Five keyed shaft ends in a robot's elbow and wrist carry a pinion or a belt pulley. Each hub must be kept from creeping off its shaft. One part should serve all five.

- Three shafts are 22 mm across, two are 18 mm.
- Each has an M6 thread in its end.
- Every hub stands 1 mm proud of its shaft's end; where the hub is recessed, this is the floor of the recess.
- On the 18 mm shafts the hub's end is recessed, 32 mm across and 6 mm deep, and nothing may stand out of the recess.
- Spur teeth and toothed belts give next to no thrust.
- Four of the places are dry and one is full of grease. All are closed, but hands reach in for service.
- Needed: 300 a year.

A plain disc under a central screw does this. It has to overlap the hub round a 22 mm shaft and still drop into a 32 mm recess, so I make it 30 mm across. That gives 4 mm of overlap all round on the larger shaft, and 1 mm of play in the recess.

Since each hub stands 1 mm proud, the disc presses on the hub and never on the shaft.

It is 5 mm thick, so it ends 1 mm below the mouth of the recess. The M6 screw must be flush as well. A countersink of 13.4 mm takes its head and leaves 1.6 mm of straight 6.6 mm hole beneath.

Round, small and wanted by the hundred, it is turned, drilled and countersunk on the bar, then parted off and faced. Free-cutting steel suits that work, and the load asks for nothing stronger. The outer edges are chamfered by 0.5 mm, and it is blackened.

CAD program (CadQuery, mm):

```python
"""End disc."""

import cadquery as cq

EDGE = 0.5  # lead-in chamfer of turned steps and bores, and the break of milled edges
CLEARANCE = {3: 3.4, 4: 4.5, 5: 5.5, 6: 6.6, 8: 9, 10: 11, 12: 13.5, 16: 17.5}

END_DISC, COUNTERSINK = (30, 5), 13.4  # for ISO 10642 M6

d, thick = END_DISC
washer = (
    cq.Workplane("XY")
    .circle(d / 2)
    .extrude(thick)
    .edges("%CIRCLE")
    .chamfer(EDGE)
    .faces(">Z")
    .workplane(origin=(0, 0, thick))
    .cskHole(CLEARANCE[6], COUNTERSINK, 90)
)

result = washer
```
